A small gear motor sets the cutting height of a robotic mower. We need the pinion on its shaft, which turns the gear on the lift screw.

Heights count from the top of the plate under which the motor hangs. The shaft is 4 mm thick with a flat 1.5 mm from its axis; the flat runs from 1 to 10 mm, where the shaft ends. The driven gear is acetal: module 1, 20° pressure angle, 44 teeth, at heights of 4 to 11 mm, and its axis is 33 mm away. Two screw heads, 5.7 mm across and 1.65 mm high, stand on the plate 8.5 mm either side of the shaft.

The motor gives up to 0.2 N m at 180 rpm, for some twenty seconds at a time, in a dry box. Nothing else may be needed to hold the pinion on. 5,000 a year.

An axis distance of 33 mm at module 1 leaves 22 teeth for the pinion, a 2:1 reduction. The face is 7 mm wide, like the gear's.

At 0.2 N m the teeth push with 0.2 / 0.011 = 18 N. The root stress is about 18 / (7 × 1 × 0.33) = 8 MPa, so a plastic pinion is ample. I mould it in PA6, which runs quietly against acetal and wears less than acetal on itself.

The bore is 3.92 mm with a matching flat, pressed onto the 4 mm shaft, so neither clip nor screw is needed. To lengthen that grip, the hub reaches 3 mm below the teeth and stops 1 mm above the plate. At 8.9 mm across its foot it passes between the two screw heads. A small chamfer leads the shaft in.

A recess from below leaves a 3 mm web and a rim a little over 2 mm thick under the teeth. Without it the solid middle would sink and pull the teeth out of round.

The part in build123d (millimetres):

```python
"""Lift pinion. The underside of its teeth lies on z = 0, which is 4 mm above the plate."""

import math
from build123d import *

SIDES = (1, -1)  # left, right
PRESS = 0.08
PINION_TEETH = 22
GEAR_WIDTH = 7
SUB = Mode.SUBTRACT


def tan(degrees):
    return math.tan(math.radians(degrees))


def polar(radius, degrees):
    return radius * math.cos(math.radians(degrees)), radius * math.sin(math.radians(degrees))


def oblong(width, length, radius=0, x=0, y=0):
    return [(x + a * width / 2, y + b * length / 2, radius) for a, b in ((1, -1), (1, 1), (-1, 1), (-1, -1))]


def sketch(corners, z=0, grow=0, on=Plane.XY):
    """The face inside corners (u, v) or (u, v, radius), offset outward by grow, at the height z over a plane."""
    points = [Vector(c[0], c[1], z) for c in corners]
    hand = math.copysign(1, sum(a.cross(b).Z for a, b in zip(points, points[1:] + points[:1])))
    turns = []
    for k, corner in enumerate(corners):
        into, out = (points[k] - points[k - 1]).normalized(), (points[(k + 1) % len(points)] - points[k]).normalized()
        at = points[k] + (into + out).cross(Vector(0, 0, hand)) * (grow / (1 + into.dot(out)))
        if len(corner) > 2 and corner[2]:
            radius = max(corner[2] + grow * math.copysign(1, into.cross(out).Z * hand), 0.3)
            half = math.acos(into.dot(out)) / 2
            turns.append((at - into * radius * math.tan(half), at + (out - into).normalized() * radius * (1 / math.cos(half) - 1), at + out * radius * math.tan(half)))
        else:
            turns.append((at,))
    edges = []
    for turn, following in zip(turns, turns[1:] + turns[:1]):
        edges += [Edge.make_three_point_arc(*turn)] if len(turn) > 1 else []
        edges += [Edge.make_line(turn[-1], following[0])] if (turn[-1] - following[0]).length > 1e-6 else []
    return on.location * Face(Wire(edges))


def prism(corners, z0, z1, draft=0, grow=0, on=Plane.XY, edge=0):
    """An outline drawn from z0 to z1. It narrows toward z1 by the draft, and its edge there is rounded."""
    way = on.z_dir * (z1 - z0)
    solid = Solid.extrude(sketch(corners, z0, grow, on), way)
    if draft:
        solid = solid.draft([face for face in solid.faces() if abs(face.normal_at().dot(on.z_dir)) < 0.5], Plane(on.origin + on.z_dir * z0, z_dir=way), draft)
    return solid.fillet(edge, solid.faces().sort_by(Axis((0, 0, 0), way))[-1].edges()) if edge else solid


def profile(corners):
    """A half section (radius, z), to revolve about Z."""
    return sketch(corners, on=Plane.XZ)


def turned(corners):
    return Solid.revolve(profile(corners), 360, Axis.Z)


def peg(d, z0, z1, draft=1):
    """A round of diameter d at z0 that narrows toward z1: a boss, or the pin that cores a hole."""
    return turned([(0, z0), (d / 2, z0), (d / 2 - abs(z1 - z0) * tan(draft), z1), (0, z1)])


def rod(d, z0, z1):
    return turned([(0, z0), (d / 2, z0), (d / 2, z1), (0, z1)])


def flatted(d, flat, z0, z1):
    """A round with one flat, so far from its axis toward +x."""
    return rod(d, z0, z1) - prism(oblong(d, 2 * d, 0, flat + d / 2), z0, z1)


def spur(teeth):
    """An involute gear of module 1 and 20 degrees, with 0.15 of backlash, and a tooth on +x."""
    pitch, base = teeth / 2, teeth / 2 * math.cos(math.radians(20))
    involute = lambda r: math.degrees(math.sqrt(max(r * r / base / base - 1, 0)) - math.acos(min(base / r, 1)))
    half = lambda r: math.degrees((math.pi / 2 - 0.15) / teeth) + involute(pitch) - involute(r)
    root, foot, tip = pitch - 1.25, max(base, pitch - 1.25), pitch + 1
    radii, edges = [foot + (tip - foot) * (k / 5) ** 1.5 for k in range(6)], []
    for k in range(teeth):
        at, following = k * 360 / teeth, (k + 1) * 360 / teeth
        edges += [Edge.make_spline([Vector(polar(r, at + side * half(r))) for r in radii]) for side in SIDES]
        edges += [Edge.make_line(polar(root, at + side * half(foot)), polar(foot, at + side * half(foot))) for side in SIDES if foot > root]
        edges += [Edge.make_three_point_arc(*(polar(tip, at + side * half(tip)) for side in (-1, 0, 1))),
                  Edge.make_three_point_arc(polar(root, at + half(foot)), polar(root, (at + following) / 2), polar(root, following - half(foot)))]
    return Face(Wire(edges))


teeth = PINION_TEETH
bore = 4 - PRESS
flat = 1.5 - PRESS / 2
hub_foot = -3

with BuildPart() as part:
    extrude(spur(teeth), GEAR_WIDTH, (0, 0, 1))
    add(peg(teeth - 7, 0, GEAR_WIDTH - 3), mode=SUB)
    add(peg(bore + 5, hub_foot, GEAR_WIDTH - 2, -1))
    add([flatted(bore, flat, hub_foot, GEAR_WIDTH), peg(bore + 0.8, hub_foot, hub_foot + 0.9, 45)], mode=SUB)

result = part.part
```
